- Base that carries a heated print plate on three springs; the plate works at 5 to 110 °C.
- Datum: centre of the body's underside, in mm.
- Floor below: M5 threads at (±125, ±60), 10 deep, and a 50 × 70 opening for hoses. Under each levelling bolt it has a 6.6 hole, 2 deep, for the tip, which reaches height −1 when the plate is screwed down by 3.
- Plate: 292 × 247 × 12, underside at height 31, able to sink 3. It needs a 1 mm slot all round for a soft seal.
- Levelling bolts: M5 at (±130, 108) and (0, −108), tips at height 2. Springs 12 across stand round them, 19 long as fitted.
- Cooler under the plate: 120 × 80, reaching down to height 11, with two hose stubs at (0, ±20) down to 4. It sinks with the plate.
- Spilt ink must not run off the plate's edge.
- 40 a year.

Every feature can face upwards, so the body is milled from one piece of plate in a single set-up. It measures 300 × 255 × 44 mm. A 3 mm rim surrounds the print plate with the 1 mm slot and stands 1 mm above its top to hold spills.

A ledge at height 28 stops the plate after its 3 mm of travel. Until then only springs, bolts and the soft seal touch it, so little heat passes. Inside the ledge a 216 × 180 mm pocket goes down to height 6. The cooler's lowest position is 8, which leaves 2 mm, and its stubs pass through the 50 × 70 mm window.

Each spring sits in a 12.5 mm hole with its floor at height 12, and the 12 mm below is tapped M5 for the bolt. The four fixing screws are sunk to height 20, clear of the sinking plate. The body is 6061, anodised against ink and wash.

CAD program (build123d, mm):

```python
"""Stage body."""

from build123d import *

PITCH = {3: 0.5, 4: 0.7, 5: 0.8, 6: 1, 8: 1.25}
CLEAR = {3: 3.4, 4: 4.5, 5: 5.5, 6: 6.6, 8: 9}
DOWN = (Align.CENTER, Align.CENTER, Align.MAX)
CENTRE = [(0, 0)]


def grid(us, vs):
    return [(u, v) for u in us for v in vs]


def pair(half, middle=0):
    return middle - half, middle + half


def facing(way, level, spots=CENTRE):
    """Places on the face that looks along way ("+X" to "-Z") and lies at level; a spot gives the two other coordinates."""
    k = "XYZ".index(way[1])
    normal = [int(way[0] + "1") * (i == k) for i in range(3)]
    return [Location(Plane((*spot[:k], level, *spot[k:]), x_dir=(k != 0, k == 0, 0), z_dir=normal)) for spot in spots]


def hole(kind, places, d, depth, lead=0):
    """Sinks a hole into a face at each place, with a lead-in if it guides something."""
    with Locations(*places):
        Cylinder(d / 2, depth, align=DOWN, mode=Mode.SUBTRACT)
        if lead:
            Cone(d / 2, d / 2 + lead, lead, align=DOWN, mode=Mode.SUBTRACT)
        if kind == "blind thread":  # the core hole runs on for three pitches
            Cylinder((d - PITCH[d]) / 2, depth + 3 * PITCH[d], align=DOWN, mode=Mode.SUBTRACT)


def drill(places, d, depth):
    hole("plain", places, d, depth)


def tap_through(places, m, depth):
    hole("thread", places, m, depth)


def slab(sketch, axis, start, end, mode=Mode.ADD):
    """Extrudes a sketch, drawn in the two other coordinates, along that axis from start to end."""
    plane, way = {"X": (Plane.YZ, 1), "Y": (Plane.XZ, -1), "Z": (Plane.XY, 1)}[axis]
    return extrude(plane.offset(way * min(start, end)) * sketch, amount=abs(end - start), dir=plane.z_dir * way, mode=mode)


def panel(us, vs, radius=0):
    with BuildSketch() as sketch:
        with Locations((sum(us) / 2, sum(vs) / 2)):
            Rectangle(abs(us[1] - us[0]), abs(vs[1] - vs[0]))
        if radius:
            fillet(sketch.vertices(), radius)
    return sketch.sketch


STAGE_W, STAGE_D, STAGE_H, STAGE_RIM, STAGE_LEDGE = 300, 255, 44, 3, 28
SPRING_SEAT = 12
LEVEL_BOLTS = [*grid(pair(130), [108]), (0, -108)]
STAGE_SCREWS, STAGE_GRIP = grid(pair(125), pair(60)), 20
COOLER_WINDOW = panel(pair(25), pair(35), 12)  # in stage and floor, for the cooler's two hoses and its cable

with BuildPart() as body:
    slab(panel(pair(STAGE_W / 2), pair(STAGE_D / 2), 2), "Z", 0, STAGE_H)
    slab(panel(pair(STAGE_W / 2 - STAGE_RIM), pair(STAGE_D / 2 - STAGE_RIM), 6.5), "Z", STAGE_LEDGE, STAGE_H, Mode.SUBTRACT)
    slab(panel(pair(108), pair(90), 12), "Z", 6, STAGE_LEDGE, Mode.SUBTRACT)
    drill(facing("+Z", STAGE_LEDGE, LEVEL_BOLTS), 12.5, STAGE_LEDGE - SPRING_SEAT)
    tap_through(facing("+Z", SPRING_SEAT, LEVEL_BOLTS), 5, SPRING_SEAT)
    drill(facing("+Z", STAGE_LEDGE, STAGE_SCREWS), 10, STAGE_LEDGE - STAGE_GRIP)
    drill(facing("+Z", STAGE_GRIP, STAGE_SCREWS), CLEAR[5], STAGE_GRIP)
    slab(COOLER_WINDOW, "Z", 0, 6, Mode.SUBTRACT)

result = body.part
```
